A winch drum turns on its shaft at the gear end, and we need the bearing between them. The shaft is 50 mm, hardened and ground. The drum is iron, with a 62 mm seat 46 deep from its end face.

Beyond that end face, 4.5 mm away, is the flat boss of the gear housing, 84 across. The drum must be kept from rubbing on it, with about 1 mm of end float left.

With the rope beside this end of the drum, nearly the whole pull of 89 kN goes through the bearing. Drum and shaft then turn together. They slide on each other only when a man pulls the rope out by hand. The drum's core is packed with grease; some mud gets to the end face. Yearly need: 400.

The heavy load comes without sliding and the sliding comes without load, so a plain greased bush is enough. I turn it from phosphor bronze, which runs well on a hard shaft and tolerates grit.

It is 48 long overall. The pressure is 89,000 / (50 × 48) = 37 MPa. Behind the flange it is 44.5 long, so it stops 1.5 short of the seat's bottom and the flange always seats first.

The outside is 62.1 for a press fit in the 62 seat, with a short chamfer to start it. Pressing closes the bore by about 0.1, so I turn it to 50.2 to finish near 50.1.

A 76 mm flange, 3.5 thick, lies against the drum's end face. It fills the 4.5 mm gap except for 1 mm of float, and puts bronze, not iron, against the housing boss.

The model, in FreeCAD:

```python
"""Drum bush. Z = 0 is the flange's outer face, 3.5 mm outside the drum's end face; Z runs into the drum."""

import FreeCAD as App
import Part
from FreeCAD import Vector

DRUM_BUSH_L = 48
DRUM_BUSH_FLANGE_T = 3.5
BUSH_BORE = 50.2
BUSH_D = 62.1
BUSH_FLANGE_D = 76

# A half section through (radius, height) points, to be revolved.
section = [
    (BUSH_FLANGE_D / 2, 0),
    (BUSH_FLANGE_D / 2, DRUM_BUSH_FLANGE_T),
    (BUSH_D / 2, DRUM_BUSH_FLANGE_T),
    (BUSH_D / 2, DRUM_BUSH_L - 1),
    (BUSH_D / 2 - 0.5, DRUM_BUSH_L),
    (BUSH_BORE / 2, DRUM_BUSH_L),
    (BUSH_BORE / 2, 0),
]
points = [Vector(r, 0, z) for r, z in section]
profile = Part.Face(Part.makePolygon(points + points[:1]))
bush = profile.revolve(Vector(0, 0, 0), Vector(0, 0, 1), 360)

result = bush
Part.show(result)
```
